Design the rotor shaft of a direct-drive motor, 25 N m peak, for a therapy robot's arm. 120 a year. Heights in mm from the lower face of the output bearing, up toward the link.
- Bearing inner ring: bore 60, height 0 to 13. The link's hub sits on its top face; the hub's bore of 60.02 has its floor at 30. Six M6 screws on a 21.5 radius come down through hub and link.
- Magnet ring: bore 98, from -29 to -58. The stator round it spans -31 to -56, with 0.6 mm of air gap.
- Motor housing between bearing and magnets: bore 72, from -7 to -16.
- The shaft goes in from below, and the magnets must not snatch it against the stator.
- Encoder hub: bore 15, from -86 to -104, with an M4 set screw at -100. The end cap above it has a bore of 28.
- A sensor lead with 4 mm plugs passes through the middle.

Magnets pull hard on a stator, so I let the shaft find its bearing first. The nose reaches 29.8 mm above the bearing's lower face. When it enters the ring, the magnets are still about 3 mm short of the stator. That alone does not keep them off it. As they reach the stator, only 1.8 mm of the full nose is in the ring, with 0.06 mm of play, so the shaft can still lean 0.06 / 1.8 x 56 = 1.9 mm there, and the air gap is 0.6. So I line the stator's bore with 0.4 mm plastic film before the shaft goes in: the magnets can then lean only 0.6 - 0.4 = 0.2 mm, and meet plastic, not steel. The sheet is 360 x 60, so that its ends do not lap in the 364 mm round of the bore and its lower edge stands out of the housing. It is held there while the shaft goes in, and drawn out from below once the hub is screwed down, before the end cap goes on.

That top ends 0.2 mm below the hub's floor, so the six M6 screws clamp the inner ring between the hub and a 68 mm shoulder, not shaft against hub. At peak the ring's faces must hold 25 / 0.032 = 780 N by friction, little for six screws.

The magnet ring is bonded on a 97.96 mm drum against a collar. The bond sees 510 N over 8,600 mm², under 0.1 MPa. Below it the shaft steps to 24 mm through the end cap, then to 14.98 for the encoder, with a flat so that the set screw cannot raise a burr on the seat.

I turn it from C45 and drill it through, 10 mm above and 8 below, for the plug.

The part in CadQuery (millimetres):

```python
"""Motor shaft. z points up toward the link; z = 0 lies 33 above the bearing's lower face, so the brief's heights are z + 33."""

import cadquery as cq

ROLLER_D = 60
ROLLER_B = 13
ROLLER_Z = -33
SHOULDER_D = 68
STACK = 25
ROTOR_BORE = 98
STATOR_Z = -64
HOUSING_END = -110
CAP_T = 8
TAIL_D = 15
TAIL_FLAT = 6.8
TAIL_FLAT_L = 9
SHAFT_BORE = 8
HUB_BOLT_R = 21.5
SHAFT_NOSE = 17  # finds the bearing first; a 0.4 film lines the stator until the hub is screwed down
METRIC = {3: (0.5, 3.4, 5.5, 5.7, 2.5), 4: (0.7, 4.5, 7, 7.6, 3), 5: (0.8, 5.5, 8.5, 9.5, 4), 6: (1, 6.6, 10, 10.5, 5), 8: (1.25, 9, 13, 14, 6), 10: (1.5, 11, 16, 17.5, 8), 12: (1.75, 13.5, 18, 21, 10)}


def tapped(plane, d, depth):
    """Blind threads, with the tap drill three pitches deeper."""
    points = plane.polarArray(HUB_BOLT_R, 0, 360, 6)
    thread = points.circle(d / 2).extrude(-depth)
    drill = points.circle((d - METRIC[d][0]) / 2).extrude(-(depth + 3 * METRIC[d][0]))
    return thread.union(drill)


def turned(corners):
    """Revolves a half section (radius, z) about z."""
    return cq.Workplane("XZ").polyline(corners).close().revolve(360, (0, 0, 0), (0, 1, 0))


CAP_BACK = HOUSING_END - CAP_T
SHAFT_TOP = ROLLER_Z + ROLLER_B + SHAFT_NOSE

top, journal, drum, tail = SHAFT_TOP - 0.2, ROLLER_D / 2, ROTOR_BORE / 2 - 0.02, TAIL_D / 2 - 0.01
seat, end, last, nose, race_top = STATOR_Z + 2, STATOR_Z - STACK - 2, CAP_BACK - 19, journal - 0.03, ROLLER_Z + ROLLER_B
shaft = turned([
    (SHAFT_BORE / 2 + 1, top), (SHAFT_BORE / 2 + 1, end + 10), (SHAFT_BORE / 2, end + 10), (SHAFT_BORE / 2, last),
    (tail - 0.5, last), (tail, last + 0.5), (tail, CAP_BACK - 1), (12, CAP_BACK - 1),
    (12, end), (drum - 1, end), (drum, end + 1), (drum, seat), (drum + 3, seat), (drum + 3, seat + 4),
    (SHOULDER_D / 2, seat + 4), (SHOULDER_D / 2, ROLLER_Z), (journal, ROLLER_Z),
    (journal, race_top - 1), (nose, race_top), (nose, top - 1), (nose - 1, top),
])
shaft = shaft.cut(tapped(cq.Workplane("XY", origin=(0, 0, top)), 6, 17))
# for the encoder's set screw
flat = cq.Workplane("XY", origin=(0, -TAIL_FLAT - 1, last)).box(TAIL_D, 2, TAIL_FLAT_L, centered=(True, True, False))
shaft = shaft.cut(flat)

result = shaft
```
